For a hydraulic oil tank of about 23 litres in a forklift's tail, design the piece that forms its floor and back. Front, ends and lid are separate flat plates.

Datum: the tank's lower front edge.
- Front plate: 3 mm thick, full height, with its inner face 3 mm behind the datum.
- End plates: inner faces 314 mm apart.
- Lid: underside 461 mm up.
- The tank's back may lie at most 170 mm behind the datum; the round cover of the caster's spring begins at 172 mm, and a valve block stands beyond.
- Mineral oil inside with no pressure but its own depth; seams must be oil-tight. No coating may flake into the oil.
- 200 tanks a year.

Half a metre of oil presses with only about 4 kPa, so 3 mm mild steel is enough. S235 folds and welds easily, and seam length matters more than strength: each seam can leak.

One fold makes floor and back in a single piece and saves the seam along the lowest rear edge. I don't fold the front up as well. Two legs 461 mm high and only 159 mm apart would close round the press tool.

The floor is 162 mm deep and butts against the front plate. The back stands 165 mm behind the datum and rises 461 mm to the lid. The piece is 314 mm long, to fit between the ends. Inside, 314 × 159 × 458 mm holds 22.9 litres. The inner bend radius is 3 mm. The blank is laser cut without holes, since all ports lie in other plates, and it is painted on the outside only.

The model, in CadQuery:

```python
"""Tank shell."""

import cadquery as cq

SHELF_Z = 506
SHELF_T = 25
SHELF_TOP = SHELF_Z + SHELF_T
TANK_XS, TANK_YS, TANK_TOP, TANK_T, TANK_END_T = (-530, -200), (1580, 1745), 1000, 3, 8

TANK_LID_Z = TANK_TOP - TANK_END_T


def make_tank_shell():
    """Back and floor. The origin is the truck's: the tank's lower front edge lies at y = 1580, z = 531, and its back towards +y."""
    front, back = TANK_YS[0] + TANK_T, TANK_YS[1]
    inner_radius, outer_radius = TANK_T, 2 * TANK_T
    return (
        cq.Workplane("YZ", origin=(TANK_XS[0] + TANK_END_T, 0, 0))
        .moveTo(front, SHELF_TOP)
        .lineTo(back - outer_radius, SHELF_TOP)
        .tangentArcPoint((outer_radius, outer_radius))
        .lineTo(back, TANK_LID_Z)
        .lineTo(back - TANK_T, TANK_LID_Z)
        .lineTo(back - TANK_T, SHELF_TOP + outer_radius)
        .tangentArcPoint((-inner_radius, -inner_radius))
        .lineTo(front, SHELF_TOP + TANK_T)
        .close()
        .extrude(TANK_XS[1] - TANK_XS[0] - 2 * TANK_END_T)
    )


result = make_tank_shell()
```
